- Holds eight spring contacts in line at 1.02 pitch in an RJ45 jack and forms the floor under the plug, at z 2.
- Datum: top of the board, y from the jack's face, x from the middle; mm.
- Bay in the housing: 12.1 wide, y 2.2 to 11.3, z -1.2 to 2.1. An opening 8.2 wide in the port's back wall, y 8.6 to 11.3, rises to z 4.3.
- Board: 1.2 thick, front edge y 7.8; two free holes of 1.0 at x ±4.9, y 9.75.
- Contacts: 0.4 thick, 0.45 wide, lying at z 0.4 to 0.8 behind y 7.6; tails at y 9 and 10.5 alternately. Ahead of that a loop 0.65 wide hangs below the board's top, then an arm rises rearwards to z 4.3 at y 10.
- Each contact presses down with up to 1.8 N. Tips must not touch while they move.
- Tails are soldered with the holder in place. UL 94 V-0. 2,000,000 a year.

Solder heat and fine ribs decide the resin: PA6 V0 flows into the 0.27 mm walls between the grooves. It melts near 220 °C, so the soldering must be short and shielded. Between its outer feet the holder stands 0.2 mm clear of the board's pads.

All features lie along one pull, so a two-plate mould makes it, parted at the underside of the web.

- **Seats:** 0.39 mm wide for 0.45 mm strip, so each contact is wedged until soldered. Tapered mouths lead it in from the front.
- **Grooves:** 0.75 mm wide round a 0.6 mm web, so the loops move freely.
- **Comb:** seven teeth, 0.42 mm thick, rise to z 4.2. They leave 0.6 mm slots that guide the tips.
- **Support:** two cheeks ahead of the board stand on the bay's floor and carry the contacts' push, 8 x 1.8 = 14 N at most, together with the board.
- **Pegs:** 1.06 mm, pressed into the 1.0 mm holes.

A 0.5 mm radius on the front edge lets the plug slide on.

The model, in FreeCAD:

```python
"""Contact holder."""

import FreeCAD as App
import Part
from FreeCAD import Vector

PLAY = 0.1
GRIP = 0.06
BACK_Y = 11.3
PORT_Z = 5
PORT_L = 8.6
SILL_Y = 2.2
PINS, PITCH = 8, 1.02
COMB_Z = 7.3
TRAY_Z = 1.8
TROUGH_W = 8.6
BOARD_T = 1.2
TONGUE_W = 11.9
BOARD_FRONT, HOLE_Y = 7.8, (9, 10.5)  # staggered rows for the odd and the even pins
PEG_X, PEG_Y, PEG_HOLE = 4.9, sum(HOLE_Y) / 2, 1
BOARD_TOP = TRAY_Z + BOARD_T
STRIP_T, STRIP_W = 0.4, 0.45
LOOP_W = 0.65
DIP_Y = 7.6
RUN_Z = 0.4
HOLDER_H, HOLDER_Y, HOLDER_R = PORT_Z - BOARD_TOP, SILL_Y + 3 * PLAY, 0.5
WEB_Y, WEB_Z, WEB_T, STAND_OFF = 3.25, RUN_Z + STRIP_T, 0.6, 0.2
SEAT_W, SLOT_W, PEG_D, PEG_L = STRIP_W - GRIP, 0.6, PEG_HOLE + GRIP, 1.1
SIDES = (-1, 1)
PIN_X = [((PINS - 1) / 2 - k) * PITCH for k in range(PINS)]  # pin 1 first
TAIL_PLACES = [(x, HOLE_Y[k % 2]) for k, x in enumerate(PIN_X)]
PEG_PLACES = [(side * PEG_X, PEG_Y) for side in SIDES]


def prism(points, direction):
    return Part.Face(Part.makePolygon(points + points[:1])).extrude(direction)


def profile_prism(profile, width):
    """A (y, z) profile, extruded to a width centred on x = 0."""
    return prism([Vector(-width / 2, y, z) for y, z in profile], Vector(width, 0, 0))


end, mouth, web_top = BACK_Y - PLAY, DIP_Y - 2 * STRIP_T, WEB_Z + WEB_T
holder = Part.makeBox(TONGUE_W, end - HOLDER_Y, HOLDER_H, Vector(-TONGUE_W / 2, HOLDER_Y, 0))
front_top = [
    e for e in holder.Edges
    if abs(e.CenterOfMass.y - HOLDER_Y) < 1e-4 and abs(e.CenterOfMass.z - HOLDER_H) < 1e-4
]
holder = holder.makeFillet(HOLDER_R, front_top)

# Two cheeks stand on the bay's floor ahead of the board; between them the holder clears the solder pads
cheeks = Part.makeBox(
    TONGUE_W, BOARD_FRONT - PLAY - HOLDER_Y, BOARD_T, Vector(-TONGUE_W / 2, HOLDER_Y, -BOARD_T)
)
clearance = profile_prism(
    [(0, -BOARD_T), (end, -BOARD_T), (end, STAND_OFF), (mouth, STAND_OFF), (mouth, WEB_Z), (0, WEB_Z)],
    TROUGH_W,
)
holder = holder.fuse(cheeks).cut(clearance)

# Each contact's loop lies free in a groove round the web
groove = profile_prism(
    [(0, 0), (WEB_Y, 0), (WEB_Y, web_top - PLAY), (WEB_Y + 2 * PLAY, web_top), (PORT_L, web_top),
     (PORT_L, HOLDER_H), (0, HOLDER_H)],
    LOOP_W + PLAY,
)
for x in PIN_X:
    holder = holder.cut(groove.translated(Vector(x, 0, 0)))

# Its run is pressed through a tapered mouth into a tight seat under the web, as far as the tail
for x, y in TAIL_PLACES:
    side = [((LOOP_W + PLAY) / 2, mouth), (SEAT_W / 2, DIP_Y), (SEAT_W / 2, y + STRIP_T / 2)]
    outline = [Vector(x + u, v, 0) for u, v in side] + [Vector(x - u, v, 0) for u, v in reversed(side)]
    holder = holder.cut(prism(outline, Vector(0, 0, WEB_Z)))

# The comb guides the tips through their whole stroke
comb_y = PORT_L + 2 * PLAY
tooth_w = PITCH - SLOT_W
comb = [
    Part.makeBox(
        tooth_w, end - comb_y, COMB_Z - PLAY - PORT_Z,
        Vector((k - (PINS - 2) / 2) * PITCH - tooth_w / 2, comb_y, HOLDER_H),
    )
    for k in range(PINS - 1)
]
holder = holder.multiFuse(comb)

# Pegs, a press fit in the board
chamfer = 2 * PLAY
for x, y in PEG_PLACES:
    shank = Part.makeCylinder(PEG_D / 2, PEG_L - chamfer, Vector(x, y, chamfer - PEG_L))
    tip = Part.makeCone(PEG_D / 2 - chamfer, PEG_D / 2, chamfer, Vector(x, y, -PEG_L))
    holder = holder.fuse(shank.fuse(tip))

result = holder.removeSplitter()
Part.show(result)
```
